- Insulating support for three 250 V, 30 A cartridge fuses and their load terminals, in an earthed steel box.
- Datum: the box's back wall, under the centre of the middle fuse; x toward the switch.
- Poles: 40 pitch.
- Fuse clips: M5 bolts at x 19 and -19. Wire lugs: M5 bolts at x -45, each 16 wide, reaching to x -65.5.
- Clips and lugs stand on flat copper straps 2.5 thick. The straps to the switch lie on its seats, 41.5 above the wall.
- Lugs with their clamping screws rise 20 above the straps. Tightening tries to turn them.
- Fuse clips rise 23.5 above the straps, and are live.
- Bolts reach up to 13 below the straps' undersides, and are live.
- The switch housing begins at x 33.3. Load wires arrive from -x.
- The back wall has M5 clinch nuts, flush inside, at x -40, y 70 and -70.
- Each fuse gives off about 3 W.
- Quantity: 2,000 a year.

The straps to the switch are flat, so the base's deck must stand level with the switch's seats, 41.5 above the wall. A solid block that high would cure slowly and waste resin. The base is therefore a hollow box, open below, with a 3 mm deck and walls 3 to 4.3 thick. The nuts sit inside it, and the live bolt ends stay more than 28 from the earthed wall.

It is compression moulded in bakelite, which insulates and doesn't soften next to warm fuses. Faces have 1° draft.

Barriers 24 high stand between the poles and along both sides. They end 1.5 above the lugs' clamping screws, so no straight path joins neighbouring terminals. The tips of the fuse clips stand 2 above the barriers; there more than 20 of open air parts neighbouring poles, which is ample at 250 V.

Along each pole run two ribs, 7 high and 16.2 apart. They rise 4.5 above the strap and keep the 16 mm lugs from turning as their screws are tightened.

With its draft, the body clears the switch by about 0.5 at the closest. Two ears, 5 thick, take M5 screws into the back wall.

The part in CadQuery (millimetres):

```python
"""Fuse base."""

import math

import cadquery as cq

SHEET = 1.5
M5_HOLE = 5.5
POLES, PITCH, DRAFT, MOULD_WALL = 3, 40, 1, 3
STANDOFF_L = 22
SEAT_WASHER_T = 1
SHELL_H = 40
PAD_DROP = 20
SHELL_W = POLES * PITCH + MOULD_WALL
KEY_PLAY = 0.2
HUB_Z = STANDOFF_L - SHEET + SEAT_WASHER_T + SHELL_H
STRAP_PITCH = 26
CLIP_SPAN = 38
BASE_H = HUB_Z - PAD_DROP
BASE_FROM, BASE_TO, BARRIER_H, RIB_H, EAR_X, EAR_Y, EAR_T = -70, 32, 24, 7, -40, 70, 5
LUG_W = 16


def rounded(length, width, radius, height):
    """A drafted block on z = 0 with round corners, narrowing upwards."""
    outline = cq.Sketch().rect(length, width).vertices().fillet(radius)
    return cq.Workplane("XY").placeSketch(outline).extrude(height, taper=DRAFT)


POLE_Y = [(i - 1) * PITCH for i in range(POLES)]


def plinth(x0, x1, height):
    """A drafted block on z = 0, three poles wide."""
    spread = height * math.tan(math.radians(DRAFT))
    block = rounded(x1 - x0 + 2 * spread, SHELL_W + 2 * spread, 2 + spread, height)
    return block.translate(((x0 + x1) / 2, 0, 0))


bay = (PITCH - MOULD_WALL) / 2
floor_bay = bay - BARRIER_H * math.tan(math.radians(DRAFT))
mid_x = (BASE_FROM + BASE_TO) / 2
top = BASE_H + BARRIER_H

base = plinth(BASE_FROM, BASE_TO, top)
base = base.union(rounded(20, 2 * EAR_Y + 14, 6, EAR_T).translate((EAR_X, 0, 0)))

channel = (
    cq.Workplane("YZ", origin=(BASE_FROM - 5, 0, 0))
    .polyline([(-floor_bay, BASE_H), (floor_bay, BASE_H), (bay, top), (-bay, top)])
    .close()
    .extrude(BASE_TO - BASE_FROM + 10)
)
for y in POLE_Y:
    base = base.cut(channel.translate((0, y, 0)))

# these ribs keep lugs and clips from turning
rib = rounded(BASE_TO - BASE_FROM, MOULD_WALL, 1, RIB_H)
rib_y = (LUG_W + KEY_PLAY + MOULD_WALL) / 2
for y in POLE_Y:
    for side in (-rib_y, rib_y):
        base = base.union(rib.translate((mid_x, y + side, BASE_H)))

pocket = rounded(BASE_TO - BASE_FROM - 4, 2 * bay, 2.5, BASE_H - MOULD_WALL)
for y in POLE_Y:
    base = base.cut(pocket.translate((mid_x, y, 0)))

holes = [(x, y) for x in (CLIP_SPAN / 2, -CLIP_SPAN / 2, -CLIP_SPAN / 2 - STRAP_PITCH) for y in POLE_Y]
holes += [(EAR_X, -EAR_Y), (EAR_X, EAR_Y)]
base = base.cut(
    cq.Workplane("XY", origin=(0, 0, -1)).pushPoints(holes).circle(M5_HOLE / 2).extrude(top + 2)
)

result = base
```
